- Job: one third of the aft half of a submarine's cylindrical pressure hull, low on one side.
- Hull outside radius: 500 mm. The plate covers 120° and meets its neighbours along both straight edges.
- Length: 2015 mm, from the rear flange to the seam with the fore half.
- Measured from the aft end, whole ring frames stand at 605, 815, 1635 and 2015 mm. Partial ones stand at 270 and 1225 mm. All will be cut to fit inside.
- A ring flange sits inside the aft end, whose outer rim stays open to the hand.
- On the port plate, two 40 mm steel discs are fixed outside.
- Load: 7.5 bar from outside.
- Constant sea water; built and repaired in an ordinary workshop.
- 12 a year.

Buckling sets the thickness, not stress. At 8 mm the hoop stress is only 0.75 × 500 / 8 = 47 MPa. I take the longest bay between whole rings, 820 mm, and ignore the partial frame in it. A plain cylinder then buckles at 39 bar by 2.6E(t/D)^2.5 / (L/D − 0.45√(t/D)). With 4 mm it would give way at 6.8 bar, below the load.

S355 welds readily and takes paint. The blank is laser-cut, about 1039 mm wide in the flat, and rolled to the hull's radius, so it needs no form tool. It has no openings. Frames and discs are welded to plain plate, which leaves nothing to line up except the edges. The aft outer rim is broken by 0.4 mm, since hands reach it whenever the tail is off.

The part in build123d (millimetres):

```python
"""Side plate aft.

The part's x runs forward from its aft end, along the hull's centreline; HULL_X and the other places count from the vehicle's aft tip.
It is drawn as an arch with its middle at the top. In the hull it is turned 120 degrees about the centreline, to one side or the other."""

import math
from collections import namedtuple
from build123d import *

LENGTH, R = 6500, 500
HULL_X = 1965
NOSE_X = LENGTH - R
FIT_UP = 0.1  # gap at a welded seat
EDGE_BREAK = 0.4  # on the cut edges of plate that lie open to the hand
SHELL, STRAKE, SEAM_X = 8, 120, 3980
PORT_D = 160
SERVICE_X, SERVICE_ANGLE = 4190, -30  # sockets for charging and testing, on the port shoulder beside the sail
WELL_D = 240
LOG_X = 4190
DROP_X = 4675
DROP_WELL_D = 420
LONG_HATCH, SHORT_HATCH, HATCH_GIRTH, HATCH_CORNER = 655, 435, 500, 70
HATCHES = ((2235, SHORT_HATCH), (3190, LONG_HATCH), (5360, LONG_HATCH))
HATCH_GAP = 2
EYE_XS = (2655, 5855)
EYE_BOSS_D = 84
SAIL_PORT_X = 4150
BOW_X = 4690
BOSS_D = 100


def sin(angle):
    return math.sin(math.radians(angle))


def cos(angle):
    return math.cos(math.radians(angle))


def sector(r_in, r_out, start, end, plane=Plane.XY):
    """Part of an annulus; the angles count from the sketch's +y toward its -x."""
    point = lambda r, angle: (-r * sin(angle), r * cos(angle))
    with BuildSketch(plane) as sketch:
        with BuildLine():
            for r in (r_in, r_out):
                ThreePointArc(*[point(r, angle) for angle in (start, (start + end) / 2, end)])
            for angle in (start, end):
                Line(point(r_in, angle), point(r_out, angle))
        make_face()
    return sketch.sketch


def quarters(length, girth, corner):
    """Points along the four corners of a rounded rectangle."""
    return [[(i * (length / 2 - corner) + corner * cos(a), j * (girth / 2 - corner) + corner * sin(a)) for a in range(90 * k, 90 * k + 91, 15)]
            for k, (i, j) in enumerate(((1, 1), (-1, 1), (-1, -1), (1, -1)))]


def wrapped(flat, radius):
    """What an outline in flat plate, given by its quarters, becomes once the plate is rolled to radius: its walls point at the centreline."""
    def outline(z):
        arcs = [[Vector(x, z * math.tan(girth / radius), z) for x, girth in quarter] for quarter in flat]
        edges = []
        for arc, following in zip(arcs, arcs[1:] + arcs[:1]):
            edges.append(Edge.make_spline(arc, parameters=list(range(len(arc)))))
            if (arc[-1] - following[0]).length > 0.01:
                edges.append(Edge.make_line(arc[-1], following[0]))
        return Wire(edges)
    return Solid.make_loft([outline(0.75 * R), outline(1.05 * R)], ruled=True)


SHELL_MID = R - SHELL / 2
Opening = namedtuple("Opening", "x angle quarters")


def hatch_outline(length, inset, radius, corner=None):
    """Length, girth and corner radius, in the flat, of a hatch's outline moved inward by inset."""
    return length - 2 * inset, (HATCH_GIRTH - 2 * inset) * radius / R, corner or HATCH_CORNER - inset


def round_opening(x, angle, d):
    """Its inner edge fits a round boss all round, and it opens outward for the weld."""
    d += FIT_UP
    return Opening(x, angle, [[(along, SHELL_MID * math.asin(across / (R - SHELL))) for along, across in quarter] for quarter in quarters(d, d, d / 2)])


def top_openings(x0, x1):
    openings = [Opening(x, 0, quarters(*hatch_outline(length, -HATCH_GAP, SHELL_MID))) for x, length in HATCHES]
    openings += [round_opening(x, 0, EYE_BOSS_D) for x in EYE_XS] + [round_opening(SAIL_PORT_X, 0, PORT_D), round_opening(SERVICE_X, SERVICE_ANGLE, PORT_D)]
    return [o for o in openings if x0 < o.x < x1]


def side_openings(side):
    """side is 1 for starboard and -1 for port; the angles count from the middle of the strake."""
    return [round_opening(BOW_X, side * (90 - STRAKE), BOSS_D), *[round_opening(x, side * STRAKE / 2, d) for x, d in ((LOG_X, WELL_D), (DROP_X, DROP_WELL_D))]]


SHELL_PLATES = {"top_plate_aft": (HULL_X, SEAM_X, top_openings(HULL_X, SEAM_X)), "top_plate_fore": (SEAM_X, NOSE_X, top_openings(SEAM_X, NOSE_X)),
                "side_plate_aft": (HULL_X, SEAM_X, []), "side_plate_starboard": (SEAM_X, NOSE_X, side_openings(1)), "side_plate_port": (SEAM_X, NOSE_X, side_openings(-1))}


def shell_plate(x0, x1, openings):
    with BuildPart() as part:
        extrude(sector(R - SHELL, R, -STRAKE / 2, STRAKE / 2, Plane.YZ), amount=x1 - x0, dir=(1, 0, 0))
        open_end = part.faces().sort_by(Axis.X)[0 if x0 == HULL_X else -1]
        chamfer(open_end.edges().sort_by(SortBy.LENGTH)[-1], EDGE_BREAK)
        for o in openings:
            add(Pos(o.x - x0, 0, 0) * Rot(o.angle, 0, 0) * wrapped(o.quarters, SHELL_MID), mode=Mode.SUBTRACT)
    return part.part


result = shell_plate(*SHELL_PLATES['side_plate_aft'])
```
